- Steers a robot's wheel leg ±30°, with a drive joint through its middle.
- Datum: steering axis (vertical) and lift axis (crosswise) cross at 0; out and up are plus.
- Upper pin: blade 25 mm across and 9 mm thick, lying crosswise, from 22 to 37.8 up; 8 mm pilot below it, down to 19.5; 3.4 mm cross hole at 9 in, 27 up.
- Lower pin: 12.08 mm, from -21 to -14 up.
- Fixed gear on the lift axis: shank 24.8 mm with flats 23 apart, from 12 to 33 out; M4 thread in its underside at 19 out.
- Joint: 16 mm across, from 24 in to 24 out.
- Limits: shelf at 39 up, ledge at -23, arm at 34 out, a 35 mm collar at 24.5 in.
- Loads: 44 N at the tyre, 144 out; steering 3.8 N m, 10.5 at peak; gear 2.7 N m, 5.5 at peak.
- 20 a year.

A fork suits this: two cheeks hold the steering pins, and the joint bends in the gap between them, from -14 to 19.5 mm. Outboard the cheeks merge into a thick boss for the gear.

The tyre's load tilts it by 44 N x 144 mm = 6.3 N m. Thick PLA sections carry that, printed on the outer face. The gear's seat is then milled, and both pin bores are reamed in line.

The upper cheek is 18.5 mm deep, to grip the blade's whole height. A 1 mm slit lets two M3 bolts pinch it, so the steering has no play there. At 10.5 N m the blade presses with about 7 MPa.

The gear's seat is 0.08 mm tight, with flats against turning, and an M4 screw from below keeps the gear in.

The cheeks stay 1 mm below the shelf and 2 mm above the ledge. Pockets beside the seat and in the top save plastic.

The part in build123d (millimetres):

```python
"""Knuckle."""

import math
from functools import cache
from build123d import *

LEAD = 0.4
FLOAT = 0.4  # room under the upper pin's blade
M3_HOLE = 3.4
M4_HOLE = 4.5
REAMED = 0.1  # play of the blade in its slot, before the bolts pinch it
M4_SINK = 7.5
PRINT_GRIP = 0.08
SLOT_W = 5.8
STEER_BEARING = (12, 24, 6, 15.8)  # 6901
KNUCKLE_U, KNUCKLE_W = (-14, 33), 55
KNUCKLE_Z, FORK_Z = (-21, 38), (-14, 19.5)
BOSS_U, BOSS_R = 10, 33.5
WINDOW_U, WINDOW_H = (18, 22), 23
PINCH_BOLTS, SLIT = [(-9, 27), (28.5, 27)], 1
PINCH_SINK = 4  # of the outer bolt and its nut
BLADE_D = 25
KINGPIN_FLATS = 9
BLADE_Z = 22
KINGPIN_PILOT_D = 8
SUN_U = 12
SUN_FLATS = 23
SUN_MOUTH_D = 17.5
SUN_SHANK_D, SUN_SCREW_U, SUN_SCREW_Z = 24.8, 19, -17
UP = (Align.CENTER, Align.CENTER, Align.MIN)
TURNS = {"x": (0, 90, 0), "y": (-90, 0, 0), "z": (0, 0, 0)}


def both(x, *rest):
    """A spot and its twin on the other side."""
    return [(-x, *rest), (x, *rest)]


def on_axes(along, at, *spots, back=False):
    """Places at the station `at` on parallel axes through the spots; their z points along the axes, or back."""
    k = "xyz".index(along)
    return [Location((*s[:k], at, *s[k:]), TURNS[along]) * Rot(180 * back, 0, 0) for s in spots or [(0, 0)]]


def block(x, y, z, mode=Mode.ADD):
    """A box between two limits on each axis; a single size lies centred."""
    spans = [s if isinstance(s, tuple) else (-s / 2, s / 2) for s in (x, y, z)]
    with Locations(tuple(sum(s) / 2 for s in spans)):
        Box(*(abs(b - a) for a, b in spans), mode=mode)


def pocket(x, y, z):
    block(x, y, z, Mode.SUBTRACT)


def boss(d, start, end, *spots, along="z", mode=Mode.ADD):
    with Locations(*on_axes(along, (start + end) / 2, *spots)):
        Cylinder(d / 2, abs(end - start), mode=mode)


def bore(d, mouth, floor, *spots, along="z", lead=0):
    """Round holes from mouth to floor, with a lead-in chamfer."""
    boss(d, mouth, floor, *spots, along=along, mode=Mode.SUBTRACT)
    if lead:
        with Locations(*on_axes(along, mouth, *spots, back=floor < mouth)):
            Cone(d / 2 + lead, d / 2, lead, align=UP, mode=Mode.SUBTRACT)


SUN_FLATS_L = KNUCKLE_U[1] - SUN_U


@cache
def make_knuckle():
    bottom, top = KNUCKLE_Z
    seat_r, half_flats = (SUN_SHANK_D - PRINT_GRIP) / 2, (SUN_FLATS - PRINT_GRIP) / 2
    with BuildPart() as knuckle:
        for low, high, corner in ((FORK_Z[1], top, 2.5), (bottom, FORK_Z[0], 12)):
            with BuildSketch(Plane.XY.offset(low)) as cheek:
                with Locations((sum(KNUCKLE_U) / 2, 0)):
                    Rectangle(KNUCKLE_U[1] - KNUCKLE_U[0], KNUCKLE_W)
                fillet(cheek.vertices().group_by(Axis.X)[0], corner)
                chamfer(cheek.vertices().group_by(Axis.X)[-1], 1)
            extrude(amount=high - low)
        with BuildSketch(Plane.YZ.offset(BOSS_U)):
            Circle(BOSS_R)
            Rectangle(2 * BOSS_R, 2 * FORK_Z[1], mode=Mode.INTERSECT)
        extrude(amount=KNUCKLE_U[1] - BOSS_U)
        with BuildSketch(Plane.YZ.offset(SUN_U)):  # the sun's shank is pressed in to the floor, and held by its flats
            Circle(seat_r)
            Rectangle(2 * half_flats, SUN_SHANK_D, mode=Mode.INTERSECT)
        extrude(amount=SUN_FLATS_L, mode=Mode.SUBTRACT)
        chamfer(knuckle.faces().sort_by(Axis.X)[-1].inner_wires().edges(), LEAD)
        corner = math.sqrt(seat_r ** 2 - half_flats ** 2)
        bore(2, SUN_U, KNUCKLE_U[1], *both(half_flats, corner), *both(half_flats, -corner), along="x")  # reliefs for the cutter
        bore(SUN_MOUTH_D + 2, BOSS_U, SUN_U, along="x")
        bore(M4_HOLE, bottom, 0, (SUN_SCREW_U, 0))
        bore(M4_SINK, bottom, SUN_SCREW_Z, (SUN_SCREW_U, 0))
        with BuildSketch(Plane.XY.offset(BLADE_Z - FLOAT)):  # the kingpin's blade, which the two bolts pinch
            Circle(BLADE_D / 2 + REAMED)
            Rectangle(BLADE_D + 1, KINGPIN_FLATS + REAMED, mode=Mode.INTERSECT)
        extrude(amount=top - FORK_Z[1], mode=Mode.SUBTRACT)
        chamfer(knuckle.faces().sort_by(Axis.Z)[-1].inner_wires().edges(), LEAD)
        bore(KINGPIN_PILOT_D, FORK_Z[1], BLADE_Z)  # in line with the lower pin
        bore(STEER_BEARING[0], bottom, FORK_Z[0], lead=LEAD)
        for side in (-1, 1):
            pocket((BOSS_U, KNUCKLE_U[1] - 3), (side * 17, side * 26), WINDOW_H)
            pocket(WINDOW_U, (side * 17, side * BOSS_R), WINDOW_H)
            pocket((-3, 22), (side * 11, side * 24), (FORK_Z[1] + 4, top))  # hollow under the shelf
            with BuildSketch(Plane.XZ.offset(side * KNUCKLE_W / 2)):
                with Locations(PINCH_BOLTS[1]):
                    RegularPolygon(SLOT_W / 2, 6, major_radius=False, rotation=30)
            extrude(amount=-side * PINCH_SINK, mode=Mode.SUBTRACT)
        pocket(KNUCKLE_U, SLIT, (FORK_Z[1], top))
        bore(M3_HOLE, -KNUCKLE_W / 2, KNUCKLE_W / 2, *PINCH_BOLTS, along="y")
    return knuckle.part


result = make_knuckle()
```
